- Plain bearing for a small steel crank that swings 40° on a fixed pin, and spacer between the crank and its slot. Two sit in each crank, one from each side.
- Pin: hardened, 4.76 mm across.
- Crank: 7.00 mm ground bore, 6.6 mm thick, in a slot 10 mm wide.
- Other parts pass 5.8 mm from the pin's axis.
- Load: 410 N on the harder-worked bush, 820 N at worst.
- Grease at assembly only, oil mist, up to 80 °C.
- Yearly need: 2400.

Slow swinging under load, on grease that is seldom renewed, suits phosphor bronze on a hardened pin. The bush is turned from bar, with seat and bore in one chucking so that they are concentric.

The sleeve goes 3.2 mm into the crank; two of them leave 0.2 mm between their ends. The flange is 1.55 mm thick. Crank and two flanges make 9.7 mm, which leaves 0.3 mm of side play in the slot. At 8.5 mm across, the flange stays well inside the 5.8 mm radius that is free.

The bore runs through the flange too, so about 4.45 mm bears on the pin: 410 / (4.45 × 4.76) = 19 MPa, and 39 MPa at worst.

The seat is 7.025 mm, for a light press. Pressing closes the bore by about 0.02 mm, so it is turned to 4.82 mm and ends with 0.04 mm of play on the pin.

The model, in CadQuery:

```python
"""Lever bush. The flange stands on z = 0 and spaces the lever in its slot"""

import cadquery as cq

EDGE = 0.3  # broken edges and lead-ins
PIVOT_D = 4.76
LEVER_BORE = 7
LEVER_BUSH_L, LEVER_FLANGE_D, LEVER_FLANGE_T = 3.2, 8.5, 1.55
LEVER_BUSH_BORE, LEVER_BUSH_PRESS = PIVOT_D + 0.06, 0.025  # the bore closes 0.02 as the bush is pressed in


def half_section(*points):
    """The half section of a round piece about Z, from (diameter, z) corners."""
    return cq.Workplane("XZ").polyline([(d / 2, z) for d, z in points]).close()


seat_d, bore = LEVER_BORE + LEVER_BUSH_PRESS, LEVER_BUSH_BORE
bush = half_section(
    (bore, -LEVER_BUSH_L), (seat_d - 2 * EDGE, -LEVER_BUSH_L), (seat_d, EDGE - LEVER_BUSH_L), (seat_d, 0),
    (LEVER_FLANGE_D, 0), (LEVER_FLANGE_D, LEVER_FLANGE_T),
    (bore + 2 * EDGE, LEVER_FLANGE_T), (bore, LEVER_FLANGE_T - EDGE),
).revolve(360, (0, 0, 0), (0, 1, 0))

result = bush
```
